A mains filter board stands upright beside the steel wall of a power supply, and the wall behind it must be insulated.

Datum: the case's front lower corner; x along the wall, z up.

- The board covers x 14 to 104 and z 12 to 66. Its back is 10 mm from the wall, with leads 1.9 mm long.
- Four hexagonal posts, 5.5 mm across flats, stand on the wall at x 30 and 92, z 17 and 61.
- Threaded collars, 4 mm across and 1.1 mm high, rise from the wall at (15, 62.5) and (38, 11).
- The wall's top edge is at z 67.5, and its lower bend begins near z 6.
- Cover as much of the wall behind the board as the front collar allows. Flame-retardant, and fixed before the board goes in.
- Yearly quantity: 20,000.

With 8 mm of air already behind the leads, the liner is a second barrier and can be thin. It is self-adhesive, flame-retardant polycarbonate film, 0.25 mm thick, cut on a steel-rule die.

The sheet measures 87 x 62 mm. It starts at x 19, 2 mm clear of the front collar, and runs to x 106, 2 mm past the board. In height it fills the wall from the lower bend to the top edge.

Four 7 mm holes pass the posts, which measure 6.35 mm across their corners, so the posts stand on steel and not on film. A 5 mm hole clears the lower collar. The narrowest webs, between the holes and the film's upper and lower edges, are 3 mm, enough for the die and for handling.

The part in CadQuery (millimetres):

```python
"""Wall liner. x is the brief's x; y runs down the wall from the board's middle, at the brief's z 39; z points from the wall to the board."""

import cadquery as cq

SIDE_SEATS = [(15, 62.5), (38, 11), (135, 32), (212, 11), (212, 62.5)]
INPUT_Z = 39
INPUT_POSTS = [(x, y) for x in (30, 92) for y in (-22, 22)]
LINER_T = 0.25
WALL_LINER, WALL_LINER_HOLES = (19, -28.5, 106, 33.5), [(INPUT_POSTS, 7), ([(SIDE_SEATS[1][0], INPUT_Z - SIDE_SEATS[1][1])], 5)]

x0, y0, x1, y1 = WALL_LINER
thickness = LINER_T
holes = WALL_LINER_HOLES

plan = cq.Workplane("XY").moveTo((x0 + x1) / 2, (y0 + y1) / 2).rect(x1 - x0, y1 - y0)
for places, d in holes:
    plan = plan.pushPoints(places).circle(d / 2)

result = plan.extrude(thickness)
```
